At the back of a robot's foot, a plate has to carry five sockets and cover the window through which they are wired. The window is 72 x 48 mm with 6 mm corners, in a flat upright face 93 mm wide and 72 mm high whose upper corners are rounded at 16 mm. From the window's centre, M3 threads lie at (±39.5, ±20). One supply socket has an M20 body with a 25 mm hexagon; four signal sockets have M12 bodies with 15 mm hexagons. All are held by nuts from behind, 24 and 15 mm across flats. Plugs are pushed and pulled by hand in a dusty, splashed workshop, and 800 plates are needed a year.

A flat plate with round holes needs only laser cutting. I take 2 mm 5052-H32, then tumble it.

At 88 x 64 mm with 10 mm corners the plate overlaps the window by 8 mm all round, which gives a land for sealant and room for the four screws.

The supply socket sits at (19, 0) in a 20.3 mm hole. The signal sockets form a block at x = -24 and -4, y = ±12, in 12.3 mm holes. A 15 mm hexagon is 17.3 mm over its corners, so the 20 mm pitch leaves at least 2.7 mm between neighbours. The nuts behind also stay inside the window: the outermost signal nut ends at 32.7 mm and the supply nut at 32.9 mm, against the window's edge at 36 mm.

The part in FreeCAD (millimetres):

```python
"""Connector panel."""

import FreeCAD as App
import Part
from FreeCAD import Vector

PANEL_W = 88
PANEL_H = 64
PANEL_T = 2
PANEL_SCREWS = tuple((x, y) for x in (-39.5, 39.5) for y in (-20, 20))
POWER_SOCKET, SIGNAL_SOCKETS = (19, 0), ((-24, 12), (-24, -12), (-4, -12), (-4, 12))
CLEAR = {2.5: 2.9, 3: 3.4, 4: 4.5, 5: 5.5, 6: 6.6, 8: 9, 10: 11}

panel = Part.makeBox(PANEL_W, PANEL_H, PANEL_T, Vector(-PANEL_W / 2, -PANEL_H / 2, 0))
corners = [
    e
    for e in panel.Edges
    if abs(e.Vertexes[0].Z - e.Vertexes[1].Z) > PANEL_T / 2
]
panel = panel.makeFillet(10, corners)

holes = []
for spots, d in ((PANEL_SCREWS, CLEAR[3]), ((POWER_SOCKET,), 20.3), (SIGNAL_SOCKETS, 12.3)):
    for x, y in spots:
        holes.append(Part.makeCylinder(d / 2, PANEL_T + 2, Vector(x, y, -1)))

result = panel.cut(holes)
Part.show(result)
```
